- Carries one drive wheel's bearing housing on the side of a mapping robot and closes that side of the body. One part must serve left and right, so the housing enters from either face.
- Datum: wheel axis; y rearward, z up.
- Housing: 50 mm spigot, 5 long; four M8 screws on an 84 circle at 0 and 90 degrees.
- Frame: four M6 threaded bosses at y = -42 and 230, z = 40 and 167; two 6 mm dowels at the same y, z = 134.
- Side opening to close: y = -52 to 240, from z = -57 up to a rail at z = 183. A sponge strip on the rail's inner side presses on the plate's top edge.
- Gearmotor's torque anchor: M8 at y = 140, z = 0, 214 N.
- M4 fixings: shell at y = -35, z = 75 and 145; resistor at y = 79 and 141, z = 50.
- Wheel load: 1 kN down, 50 mm outside the plate, plus 200 N sideways at 165 mm radius.
- Outdoors; 100 a year.

Flat plate does this job, so the outline comes from the laser, and the screw holes are drilled in a jig. I take 10 mm 6061-T6. The wheel's moment is 1,000 × 0.05 + 200 × 0.165 = 83 N m; if only 100 mm of the plate's width carries it, the stress is 50 MPa. The thickness also gives the M8 screws enough thread without inserts.

The 50 mm pilot sets the wheel's position, so it is milled to H7. Both of its mouths have a 0.5 mm chamfer: the housing then seats flat whichever face it enters, and one part fits both sides.

The plate hangs on its dowels while the screws go in. One dowel meets a 6.05 mm hole, the other a slot 7.5 mm long, so the welded frame's pitch needn't match exactly. The M6 holes are 6.6 mm clear. The outline is 292 × 239 mm, which fills the opening and stays 1 mm below the rail; the rail's sponge strip seals that gap.

CAD program (FreeCAD, mm):

```python
"""Drive plate.

The origin is on the wheel axis, in one face of the plate. x is the brief's y (rearward), y is the brief's z (up),
and z runs through the thickness. The heights listed below are from the ground; axle_z is taken off them."""

import math
import FreeCAD as App
import Part
from FreeCAD import Vector

SIDES = (1, -1)
clear = {3: 3.4, 4: 4.5, 5: 5.5, 6: 6.6, 8: 9.0, 10: 10.5, 16: 16.5}


def bolt_circle(d, count, start=0):
    return [(d / 2 * math.cos(a), d / 2 * math.sin(a)) for a in (math.radians(start + 360 * k / count) for k in range(count))]


tyre_d = 330
axle_z = tyre_d / 2
sheet_t = 2
belly_z = 106
deck_z = 390
tube = 20
rail_h = 40
frame_front = -42
frame_rear = 230
frame_y0, frame_y1 = frame_front - tube / 2, frame_rear + tube / 2
frame_z = belly_z + sheet_t
rail_top = deck_z - sheet_t
plate_screw_z = (205, 332)
plate_pin_z = 299
plate_pin_hole = 6.05
plate_pin_slot = 7.5
plate_t = 10
plate_z1 = rail_top - rail_h - 1
pilot_d = 50
housing_holes = bolt_circle(84, 4)
arm_l = 140
shell_screws = [(-35, 240), (-35, 310)]
resistor_at, resistor_pitch = (110, 215), 62
resistor_screws = [(resistor_at[0] + s * resistor_pitch / 2, resistor_at[1]) for s in SIDES]


def circles(spots, d):
    return [Part.makeCylinder(d / 2, plate_t, Vector(x, y, 0)) for x, y in spots]


def slots(spots, length, width):
    r = width / 2
    h = length / 2 - r
    solids = []
    for x, y in spots:
        a, b = Vector(x - h, y - r, 0), Vector(x + h, y - r, 0)
        c, d = Vector(x + h, y + r, 0), Vector(x - h, y + r, 0)
        wire = Part.Wire([
            Part.LineSegment(a, b).toShape(),
            Part.Arc(b, Vector(x + h + r, y, 0), c).toShape(),
            Part.LineSegment(c, d).toShape(),
            Part.Arc(d, Vector(x - h - r, y, 0), a).toShape(),
        ])
        solids.append(Part.Face(wire).extrude(Vector(0, 0, plate_t)))
    return solids


def mouths(part, d):
    """The edges of a piece's bores of one diameter."""
    return [e for e in part.Edges if isinstance(e.Curve, Part.Circle) and abs(e.Curve.Radius - d / 2) < 0.001]


plate_threads = {
    8: [*housing_holes, (arm_l, 0)],
    4: [(y, z - axle_z) for y, z in shell_screws + resistor_screws],
}
plate_screws = [(y, z) for y in (frame_front, frame_rear) for z in plate_screw_z]
plate_clear_holes = [(y, z - axle_z) for y, z in plate_screws]
plate_pin_spots = [(y, plate_pin_z - axle_z) for y in (frame_front, frame_rear)]
pilot_lead = 0.5  # chamfer at both mouths: the housing enters the right plate from one face, the left plate from the other

part = Part.makeBox(frame_y1 - frame_y0, plate_z1 - frame_z, plate_t, Vector(frame_y0, frame_z - axle_z, 0))
part = part.makeFillet(2, [e for e in part.Edges if e.BoundBox.ZLength > plate_t / 2])
part = part.cut(Part.makeCylinder(pilot_d / 2, plate_t))
part = part.makeChamfer(pilot_lead, mouths(part, pilot_d))

holes = []
for d, spots in plate_threads.items():
    holes += circles(spots, d)
holes += circles(plate_clear_holes, clear[6])
# the plate hangs on two dowels of the frame, by a hole and a slot
holes += circles(plate_pin_spots[:1], plate_pin_hole)
holes += slots(plate_pin_spots[1:], plate_pin_slot, plate_pin_hole)

result = part.cut(holes)
Part.show(result)
```
